This corner joins the frame of a spraying quadcopter to its front left arm. We need 300 a year, and as many mirror images for the right.

Datum: where the two beams' centre lines cross, at the post's foot. Both beams are 30 wide and 100 high, centred 50 up. The side beam starts 96 aft, the cross beam 35 inboard. Each has bolt holes for M6 at 12 and 32 from its end, 38 above and below centre, and holes for 8 mm pins at 22, 28 above and below. The side beam's leads enter the post through a 25 mm hole, 58 up. A 16 mm hole, 50 up, opens the post to the cross beam.

The arm's hinge is 80 high and needs a flat face, turned 47° ahead of straight outward. Its middle is 69.8 outward, 44.8 aft and 90 up. It takes M8 screws at -30 and 18 across (plus is aft), 29 above and below, and leads through a 32 mm hole at 7. Two 6 mm dowels at -10, 32 above and below, set it upright. The lead of its lock sensor enters the wall beside the face through a 10 mm hole, 23.5 outward, 3.2 ahead and 90 up. The arm lifts with 900 N, 924 mm from this face.

A nose pod hangs in front by M5 screws, 18 inboard, 18 and 64 up. Its leads come through a 16 mm hole between them, 41 up. Leg plate and cap are drilled to suit the post.

Everything the post holds can be drawn in one plan view, so I extrude that section in 6061-T6, saw it to 130 mm, the top of the hinge, mill its forks and drill it in a jig. Turned end for end, the same extrusion gives the right-hand post, so one die serves both.

The arm puts 900 N x 0.924 m = 832 N m on the hinge face. That face is 10 mm thick, the two walls that carry it are 5 mm, and a gusset ties it to the wall behind. Lightly loaded walls are 3 mm.

Each beam slides into a 42 mm long fork with 0.1 mm of play a side. The press can't hold that, since a 30 mm gap between open legs this long strays by about half a millimetre. So the die leaves 1 mm of stock on the inside of each flange. The beams come off a press too, and can be a quarter of a millimetre over their 30 mm, so the forks are milled 0.2 mm wider than each batch of beams measures: 30.2 mm, as drawn, for a true 30. One flange is 3.4 mm with clearance holes, the other 7.4 mm and tapped, so no nuts are needed. Two 8 mm spring pins a joint stop slip. The front wall is also 7.4 mm, for the pod's M5 threads. Round bosses inside take M6 screws: three from below for the leg plate, two from above for the cap.

The model, in CadQuery:

```python
"""Front left post."""

from math import cos, radians, sin
import cadquery as cq


def sind(angle):
    return sin(radians(angle))


def cosd(angle):
    return cos(radians(angle))


def polar(radius, angle):
    return radius * cosd(angle), radius * sind(angle)


X, Y, Z = cq.Vector(1, 0, 0), cq.Vector(0, 1, 0), cq.Vector(0, 0, 1)
PITCH = {5: 0.8, 6: 1, 8: 1.25}  # ISO metric coarse
CLEAR = {6: 6.6}
CORE = {5: 4.2, 6: 5, 8: 6.8}
LEAD = 0.5  # lead-in chamfer
ROTOR_Y, HEIGHT, SWEEP, REACH = -835, 680, -47, 900
BEAM_Y, POST_Z, POST_TOP, FORK_Y, FACE = -204, 590, 720, 96, 50
ROTOR_X = 910
BEAM_X = 210
BEAM_Z = 640
BEAM_W = 30
FORK_X, FORK_L, FORK_PLAY, FORK_PLAIN, FORK_TAPPED = 35, 42, 0.1, 3.4, 7.4
FORK_GAP = BEAM_W / 2 + FORK_PLAY
FORK_IN, FORK_OUT = FORK_GAP + FORK_PLAIN, FORK_GAP + FORK_TAPPED
FORK_BOLTS = [(along, z) for along in (12, 32) for z in (-38, 38)]
FORK_PIN, FORK_PINS = (8, 40), [(22, z) for z in (-28, 28)]  # spring pins through both flanges and the beam, so that the joint cannot slip
POST_WALL = 3
POST_FACE = 10
POST_BOSS = 12
POST_FLANK, POST_GUSSET, POST_GUSSET_R = 5, 45, 4  # the two walls that carry a front post's face, and each post's gusset behind the fold pin
CABLE_WAY = 25
CABLE_Z = 648
HINGE_BASE_T = 24
HINGE_BOLTS = [(y, z) for y in (18, -30) for z in (29, -29)]
HINGE_WAY = 32
HINGE_DOWEL, HINGE_DOWELS = (6, 16), [(-10, z) for z in (32, -32)]  # they set the base upright on its post
WAY_Y = 7
SENSOR_WAY = 10
ECCENTRIC_AT = (46, -65)
NOSE_Z = 628
NOSE_BOLTS, NOSE_PORT = [(192, y) for y in (26, -20)], (192, 3)
PORT_HOLE = 16
POST_H = POST_TOP - POST_Z


def prism(points):
    """A polygon, extruded to the post's height."""
    return cq.Workplane("XY").polyline(points).close().extrude(POST_H)


def inset(points, wall):
    """The same anticlockwise polygon, with every side moved in by a wall."""
    ring = [cq.Vector(p) for p in points]
    sides = [(b - a).normalized() for a, b in zip(ring, ring[1:] + ring[:1])]
    return [p + Z.cross(a + b) * (wall / (1 + a.dot(b))) for p, a, b in zip(ring, sides[-1:] + sides, sides)]


def bore(at, along, d, depth, kind="drill"):
    """The tool for a hole: drill, ream or tap. Threads stand at their major diameter, over a deeper core hole."""
    r = d / 2
    section = [(0, 0), (r, 0), (r, depth)]
    if kind == "tap":
        r = CORE[d] / 2
        section.append((r, depth))
        depth += 3 * PITCH[d]
        section.append((r, depth))
    section.append((0, depth if kind == "ream" else depth + 0.6 * r))
    tool = cq.Workplane("XZ").polyline(section).close().revolve(360, (0, 0, 0), (0, 1, 0))
    return tool.val().moved(cq.Location(cq.Plane(at, normal=along)))


def on_post(x, y):
    """A point of the right hinge, seen from its post's corner, with y toward the other end of the frame."""
    x0 = ROTOR_X - BEAM_X + (x - REACH) * cosd(SWEEP)
    y0 = ROTOR_Y - BEAM_Y + (x - REACH) * sind(SWEEP)
    return x0 - y * sind(SWEEP), y0 + y * cosd(SWEEP)


back = -HINGE_BASE_T
post_body = [(-FORK_X, -FORK_OUT), (10, -FORK_OUT), on_post(back, -FACE), on_post(back, 42), on_post(back - 18, 42),
             (FORK_IN, FORK_Y), (-FORK_OUT, FORK_Y), (-FORK_OUT, 44), (-FORK_X, 30)]
post_bosses = [(0, -12), (-15, 48), on_post(back - 9, 33)]

# The room inside the post
body, boss = [cq.Vector(point) for point in post_body], cq.Vector(post_bosses[2])
flank = inset(post_body, POST_FLANK)
toe = body[4] + (body[5] - body[4]).normalized() * POST_GUSSET
gusset_root = boss + (toe - boss).normalized() * (POST_BOSS / 2)
room = (
    prism(inset(post_body, POST_WALL))
    .cut(prism([on_post(x, y) for x, y in ((back, -60), (back, 60), (back - POST_FACE, 60), (back - POST_FACE, -60))]))
    .cut(cq.Workplane("XY").center(0, -FORK_GAP - 10).rect(200, 20).extrude(POST_H))  # the front wall takes the nose's threads
    .cut(cq.Workplane("XY").pushPoints(post_bosses).circle(POST_BOSS / 2 + 0.5).extrude(POST_H))
    .cut(prism([body[1], body[2], flank[2], flank[1]]))
    .cut(prism([body[4], body[5], flank[5], flank[4]]))
    .cut(prism([boss, cq.Vector(on_post(back, 33)), body[3], body[4], toe]))
    .edges("|Z")
    .edges(cq.selectors.NearestToPointSelector((gusset_root.x, gusset_root.y, POST_H / 2)))
    .fillet(POST_GUSSET_R)
)
room = cq.Workplane(obj=max(room.solids().vals(), key=lambda solid: solid.Volume()))

# The extruded corner: a hollow body, a thick face for the hinge and a fork for each beam
post = prism(post_body)
for side, flange in ((1, FORK_PLAIN), (-1, FORK_TAPPED)):
    middle = side * (FORK_GAP + flange / 2)
    post = post.union(cq.Workplane("XY").center(-FORK_X - FORK_L / 2, middle).rect(FORK_L, flange).extrude(POST_H))
    post = post.union(cq.Workplane("XY").center(middle, FORK_Y + FORK_L / 2).rect(flange, FORK_L).extrude(POST_H))

# lead-ins for the beams
tip_x, tip_y, half = -FORK_X - FORK_L, FORK_Y + FORK_L, FORK_GAP + 1
post = (
    post.edges("|Z")
    .edges(
        cq.selectors.BoxSelector((tip_x - 1, -half, 0), (tip_x + 1, half, POST_H))
        + cq.selectors.BoxSelector((-half, tip_y - 1, 0), (half, tip_y + 1, POST_H))
    )
    .chamfer(2 * LEAD)
    .cut(room)
)

# Holes
beam, arm = BEAM_Z - POST_Z, HEIGHT - POST_Z
into = (*polar(-1, SWEEP), 0)
holes = []
for along, z in FORK_BOLTS:
    holes += [bore((FORK_IN, FORK_Y + along, beam + z), -X, CLEAR[6], FORK_PLAIN + 1),
              bore((-FORK_GAP, FORK_Y + along, beam + z), -X, 6, FORK_TAPPED + 2, "tap"),
              bore((-FORK_X - along, FORK_IN, beam + z), -Y, CLEAR[6], FORK_PLAIN + 1),
              bore((-FORK_X - along, -FORK_GAP, beam + z), -Y, 6, FORK_TAPPED + 2, "tap")]
for along, z in FORK_PINS:
    holes += [bore((FORK_IN, FORK_Y + along, beam + z), -X, FORK_PIN[0], FORK_IN + FORK_OUT + 1),
              bore((-FORK_X - along, FORK_IN, beam + z), -Y, FORK_PIN[0], FORK_IN + FORK_OUT + 1)]
holes += [bore((*on_post(back, y), arm + z), into, HINGE_DOWEL[0], POST_FACE + 1, "ream") for y, z in HINGE_DOWELS]
holes += [bore((*on_post(back, y), arm + z), into, 8, POST_FACE + 3, "tap") for y, z in HINGE_BOLTS]
holes.append(bore((*on_post(back, WAY_Y), arm), into, HINGE_WAY, POST_FACE + 1))

# Where the lock sensor's lead enters the post, square to the wall behind the sensor
side = (body[1] - body[2]).normalized()
at = body[2] + side * (2 - ECCENTRIC_AT[1] - FACE)
holes.append(bore((at.x, at.y, arm), side.cross(Z), SENSOR_WAY, POST_FLANK + 1))

holes += [bore((0, FORK_Y, CABLE_Z - POST_Z), -Y, CABLE_WAY, POST_WALL + 1),
          bore((-FORK_X, 0, beam), X, 16, POST_WALL + 1)]
holes += [bore((x, y, 0), Z, 6, 14, "tap") for x, y in post_bosses]
holes += [bore((x, y, POST_H), -Z, 6, 10, "tap") for x, y in post_bosses[1:]]
holes += [bore((x - BEAM_X, -FORK_OUT, NOSE_Z + y - POST_Z), Y, 5, FORK_TAPPED + 2, "tap") for x, y in NOSE_BOLTS]
holes.append(bore((NOSE_PORT[0] - BEAM_X, -FORK_OUT, NOSE_Z + NOSE_PORT[1] - POST_Z), Y, PORT_HOLE, FORK_TAPPED + 1))
for hole in holes:
    post = post.cut(cq.Workplane(obj=hole))

result = post.mirror("YZ")
```
